Two upright plates stand in a turntable 50 mm across, and something has to keep them from lifting out. That is your piece. It goes in after them, sliding from behind along the turntable's top.

From the turning axis, front towards +y:

- The plates are 2.5 mm thick, centred at x = ±9.75, and reach from y = -10 to 10. Each has a slot 2.7 mm high just above the turntable, open at the rear and ending at y = 0.
- The axle's washer, 7 mm across, and screw head stand up 4 mm at the centre. You must pass them.
- The turntable has 1.8 mm pilot holes at x = ±14.5, y = 0.
- A moving cylinder passes overhead. Stay within 20 mm of the axis, and within 17 mm with anything more than 3.5 mm above the turntable.

The arm's forward pull lifts with about 9 N in all, and a careless 10 N tug at shoulder height with 98 N. 20,000 a year.

The slots are 2.7 mm high, so a 2.5 mm plywood plate fits them, laser-cut flat.

It is 20 mm deep, as deep as the plates. Two slots from its front edge run 10 mm back and meet the plates' own slots at y = 0. Neither piece can then rise without the other, and glue and two screws hold both down.

Between them a notch lets the plate slide past the axle. It is 9 mm wide at the mouth, for an easy start, and 7.5 mm at its round root, 0.25 mm clear of the washer all round.

Small ears of 3.2 mm radius surround the screw holes at x = ±14.5, with 2.6 mm clearance for 2.3 mm tapping screws. In use each screw carries about 4.5 N, against 35 N that one sheet should hold. The tug's 49 N is 14 N over that and may pull it out, so the two screws alone are not enough. White glue therefore goes under the whole plate as well, once the axle is set, and is spread thin so that none is squeezed out against the axle. The tug then tips the glued face with 10 N x 98 mm = 980 N·mm. Its some 380 mm² have a second moment of area of about 12,300 mm⁴, and the rear edge lies 9 mm from their centre, so the glue there is pulled with 980 x 9 / 12,300 = 0.7 N/mm², where basswood holds about 2 across the grain. The column then can't be taken off the turntable again, but every syringe is fitted after it and can still be unscrewed and changed. With heads 1.6 mm high the two screws stand 4.1 mm above the turntable, but end 16.5 mm from the axis, inside the allowed circle. The rear corners are rounded.

CAD program (FreeCAD, mm):

```python
"""Column lock. Slides into both column plates from behind, and is glued and screwed to the turntable."""

import FreeCAD as App
import Part
from FreeCAD import Vector

PLY = 2.5           # model makers' basswood plywood
PLAY = 0.2          # a slot is this much wider than the sheet
SLOT = PLY + PLAY   # halving slots take the thickest sheet and a glue line
LEAD_IN = 0.4       # at the mouths of halving slots
SMALL_CLEAR = 2.6
INNER = 17          # between the column plates
PLATE_X = (INNER + PLY) / 2
COLUMN_FOOT = 20
LOCK_L, LOCK_R, LOCK_EAR_R, LOCK_NOTCH = 29, 2, 3.2, (7.5, 9)        # notch: at its root, at its mouth


def holes(d, *places):
    return [Part.makeCylinder(d / 2, PLY, Vector(x, y, 0)) for x, y in places]


def halvings(depth, heading, *mouths):
    """Slots for a crossing plate, each running from its mouth along the heading."""
    y = SLOT / 2
    side = [(-1, y + LEAD_IN), (0, y + LEAD_IN), (LEAD_IN, y), (depth, y)]
    points = [Vector(u, -v, 0) for u, v in side] + [Vector(u, v, 0) for u, v in reversed(side)]
    slot = Part.Face(Part.makePolygon(points + points[:1])).extrude(Vector(0, 0, PLY))
    turn = App.Rotation(Vector(0, 0, 1), heading)
    return [slot.transformed(App.Placement(Vector(mx, my, 0), turn).toMatrix()) for mx, my in mouths]


LOCK_SCREWS = [(-LOCK_L / 2, 0), (LOCK_L / 2, 0)]
PLATES_X = [-PLATE_X, PLATE_X]

root, mouth = (w / 2 for w in LOCK_NOTCH)
x, y = LOCK_L / 2, COLUMN_FOOT / 2

# outline with an ear around each screw
plan = Part.Wire([
    Part.makePolygon([Vector(x, LOCK_EAR_R, 0), Vector(x, y, 0), Vector(-x, y, 0), Vector(-x, LOCK_EAR_R, 0)]),
    Part.Arc(Vector(-x, LOCK_EAR_R, 0), Vector(-x - LOCK_EAR_R, 0, 0), Vector(-x, -LOCK_EAR_R, 0)).toShape(),
    Part.makePolygon([Vector(-x, -LOCK_EAR_R, 0), Vector(-x, -y, 0), Vector(x, -y, 0), Vector(x, -LOCK_EAR_R, 0)]),
    Part.Arc(Vector(x, -LOCK_EAR_R, 0), Vector(x + LOCK_EAR_R, 0, 0), Vector(x, LOCK_EAR_R, 0)).toShape(),
])
lock = Part.Face(plan).extrude(Vector(0, 0, PLY))
corners = [e for e in lock.Edges
           if e.BoundBox.ZLength > PLY / 2 and abs(e.CenterOfMass.y + y) < 0.01]
lock = lock.makeFillet(LOCK_R, corners)

notch = Part.Wire([
    Part.makePolygon([Vector(root, 0, 0), Vector(mouth, y, 0), Vector(-mouth, y, 0), Vector(-root, 0, 0)]),
    Part.Arc(Vector(-root, 0, 0), Vector(0, -root, 0), Vector(root, 0, 0)).toShape(),     # clears the axle's head
])
lock = lock.cut(Part.Face(notch).extrude(Vector(0, 0, PLY)))

for tool in halvings(y, -90, *[(px, y) for px in PLATES_X]) + holes(SMALL_CLEAR, *LOCK_SCREWS):
    lock = lock.cut(tool)

result = lock
Part.show(result)
```
